Over the crossing of a busbar tee lies a raised box, and this piece roofs the part of it that reaches toward the branch. It starts at the flat side of the main lid, which crosses at right angles, and ends at an upright whose inner face is 77.5 mm further on; all three share one section, 125 mm wide and rising 25 mm from the wall tops, of which 860 m a year are used. From the middle of the main lid's side, at wall-top level, the branch's two walls have flanges out to 42 mm, grooves 4 wide and 3 deep at 17, filled with epoxy paste just before the lid goes on, and a 5 mm hole each, 32.5 along and 30 out. Expect 90 kg on the edges, water splashed from any side (IP54), and a short-circuit thrust of 60 N/mm from each wall (1.6 MPa over the 75 mm down to its ties, halved). The works builds 400 fittings a year with one lid each.

A square cut and a bevel turn a length of the common extrusion into this lid. The square end butts on the main lid's side and is welded there. The far end is cut at 45° in the side view, so that floor and lips turn down into the upright; the lips are therefore 102.5 mm long at their top edge.

Each wall has one rivet, which alone would have to hold 60 × 77.5 = 4.7 kN, where a 3 mm aluminium floor bears about 4. The two tongues underneath, 2.5 × 2.5 mm, take that thrust in the grooves instead, through the epoxy paste that fills the 0.75 mm beside each, at 60 × 1.5 ÷ (2.5²/6) = 86 MPa.

If the lid bore the whole 90 kg alone, its floor would see 450 × 18.75 ÷ (77.5 × 3²/6) = 73 MPa; 6063-T6 bears 170 away from the welds. Within some 30 mm of them, which is most of this lid, it yields at about 65. Even if all of it were that soft, floor and tongues would hold by plastic bending, which needs two thirds of the figures above: 48 and 58 MPa. The tongues may keep a slight set after a short circuit. It is painted after welding, with the laps on the walls left bare for earthing.

The model, in CadQuery:

```python
"""Branch lid."""

import cadquery as cq

WIDTH = 125
BOX = 140  # crossing to the inside of each riser
POLES = ("PE", "L1", "L2", "L3", "N")
LIVE = POLES[1:]
BAR_T, PE_T = 4, 2
EPOXY, TAPE_T, TAPE_LAYERS = 0.25, 0.125, 2  # a seamless coat on each welded conductor, and layers of half-lapped tape over it
FILM = EPOXY + TAPE_LAYERS * 2 * TAPE_T
STACK_PITCH = BAR_T + 2 * FILM
STACK = PE_T + len(LIVE) * STACK_PITCH
WALL = 3
LIP_T, LIP_OUT, LIP_IN = 3.5, 22, 7
LIP_R = 1
COVER_H = WALL + LIP_OUT
TONGUE_W, TONGUE_H, TONGUE_R = 2.5, 2.5, 0.5  # two tongues lock into the side walls, and take their thrust in a short circuit
TONGUE_OUT = 5  # from the stack
TONGUE_LINE = STACK / 2 + TONGUE_OUT
FLANGE = 30
SIDE = STACK / 2 + FLANGE
RIVET_HOLE = 5
RIVET_LINE = 30
BOTH = (-RIVET_LINE, RIVET_LINE)
BOX_BRANCH_RIVETS = [(x, 95) for x in BOTH]


def cover(blank):
    """A straight length of the cover section, from x = 0."""
    plate = cq.Workplane("YZ").center(0, WALL / 2).rect(WIDTH, WALL).extrude(blank)
    lips = (
        cq.Workplane("YZ")
        .center(0, (COVER_H - LIP_IN) / 2)
        .rarray(WIDTH - LIP_T, 1, 2, 1)
        .rect(LIP_T, COVER_H + LIP_IN)
        .extrude(blank)
    )
    tongues = (
        cq.Workplane("YZ")
        .center(0, -TONGUE_H / 2)
        .rarray(2 * TONGUE_LINE, 1, 2, 1)
        .rect(TONGUE_W, TONGUE_H)
        .extrude(blank)
    )
    return (
        plate.union(lips)
        .edges("|X")
        .fillet(LIP_R)
        .union(tongues)
        .edges("|X")
        .edges(cq.selectors.BoxSelector((-1, -SIDE, -COVER_H), (blank + 1, SIDE, COVER_H)))
        .fillet(TONGUE_R)
    )


length = BOX - WIDTH / 2
rivets = [(y - WIDTH / 2, -x) for x, y in BOX_BRANCH_RIVETS]

# the far end is cut at 45 degrees in the side view
end_cut = (
    cq.Workplane("XZ")
    .polyline([(length - BOX, -BOX), (length + BOX, -BOX), (length + BOX, BOX)])
    .close()
    .extrude(WIDTH, both=True)
)
rivet_holes = cq.Workplane("XY").pushPoints(rivets).circle(RIVET_HOLE / 2).extrude(WALL)

result = cover(length + WIDTH).cut(end_cut).cut(rivet_holes)
```
